The tilting housing of our turntable is open underneath, where motor, encoder and cables sit. This cover closes it, and a smaller can closes the cover's own middle. 40 a year.

Datum: the housing's underside, distances downward. The cavity is 236 mm in diameter and the housing at least 290 mm across. Eight M5 threads lie on Ø254, the first at 22.5°. Cables cross the cavity right at its lower edge and need some room below the datum.

The slip ring and its leads hang in the middle, down to 32 mm within Ø120; read heads and a pin beside them reach 17 mm down within Ø156. All must be reachable with the cover in place. The can over them seats at 20 mm. It has a Ø206 flange, a Ø160 bore and six M6 screws on Ø190, at 45°, 90° and 135° to either side.

It carries only its own weight and the can's. Nothing may stand proud of the underside outside the can. Air is −40 to +60 °C.

I turn it as a ring from 6061-T6 plate and anodise it black. Aluminium keeps the tilting mass down, and the load is next to nothing.

The outside is 276 mm, which covers the screw circle and stays inside the housing's edges. A 4 mm spigot of 235.8 mm centres it in the cavity.

The can seats at 20 mm, so the rim has that thickness. Inside, the cover is hollowed to 226 mm and leaves a 10 mm floor. That gives the cables 10 mm of room below the housing's edge, and the floor is still thick enough for the can's M6 threads.

The middle is open at 160 mm, the same as the can's bore. With the can off, the slip ring lies open while the cover stays on.

The eight M5 screws sit in 14 mm deep counterbores. Their heads are below the surface, and 16 mm screws are long enough.

The model, in FreeCAD:

```python
"""Lower cover. z = 0 lies on the housing, and Z points away from it."""

import math
import FreeCAD as App
import Part
from FreeCAD import Vector

CLEARANCE = {3: 3.4, 4: 4.5, 5: 5.5, 6: 6.6, 10: 11}  # ISO 273 medium
COUNTERBORE = {3: 6.5, 5: 10, 6: 11}
EDGE, LEAD_IN = 0.5, 1  # chamfers
DRUM_EDGE = 1.5
SEAT_PLAY = 0.2
CAVITY_D = 236
COVER_D = 276
COVER_T = 20
CAN_D = 164
CAN_PCD = 190
CAN_SCREW_ANGLES = 45, 90, 135
COVER_FLOOR, COVER_WALL_D, COVER_PCD, COVER_SPIGOT, CAN_WALL = 10, 226, 254, 4, 2
DOWN = Vector(0, 0, -1)


def polar(radius, angle):
    return radius * math.cos(math.radians(angle)), radius * math.sin(math.radians(angle))


def bolt_circle(pcd, count, z=0, start=0):
    """Places on a pitch circle at height z."""
    return [Vector(*polar(pcd / 2, start + 360 * k / count), z) for k in range(count)]


def half_section(*points):
    """The half section of a turned piece, from its corners: (diameter, z) or (diameter, z, chamfer)."""
    corners = [Vector(p[0] / 2, 0, p[1]) for p in points]
    outline = []
    for i, p in enumerate(points):
        if len(p) == 3:
            for neighbour in (corners[i - 1], corners[(i + 1) % len(corners)]):
                direction = neighbour - corners[i]
                direction.normalize()
                outline.append(corners[i] + direction * p[2])
        else:
            outline.append(corners[i])
    return Part.Face(Part.makePolygon(outline + outline[:1]))


def plain_holes(body, places, d, depth):
    return body.cut([Part.makeCylinder(d / 2, depth, place, DOWN) for place in places])


def screw_holes(body, places, d, depth, sink=0):
    """Clearance holes; with sink, counterbored so deep."""
    body = plain_holes(body, places, CLEARANCE[d], depth)
    if sink:
        body = plain_holes(body, places, COUNTERBORE[d], sink)
    return body


def can_screws(z):
    """Places of the can's six screws: three to either side of the X axis."""
    return [Vector(*polar(CAN_PCD / 2, side * angle), z) for side in (1, -1) for angle in CAN_SCREW_ANGLES]


spigot, floor = CAVITY_D - SEAT_PLAY, COVER_T - COVER_FLOOR
section = half_section((COVER_WALL_D, -COVER_SPIGOT, EDGE), (spigot, -COVER_SPIGOT, LEAD_IN), (spigot, 0), (COVER_D, 0, EDGE), (COVER_D, COVER_T, DRUM_EDGE),
                       (CAN_D - 2 * CAN_WALL, COVER_T, EDGE), (CAN_D - 2 * CAN_WALL, floor, LEAD_IN), (COVER_WALL_D, floor))
cover = section.revolve(Vector(0, 0, 0), Vector(0, 0, 1), 360)
cover = screw_holes(cover, bolt_circle(COVER_PCD, 8, COVER_T, 22.5), 5, COVER_T, COVER_T - 6)
cover = plain_holes(cover, can_screws(COVER_T), 6, COVER_FLOOR)

result = cover
Part.show(result)
```
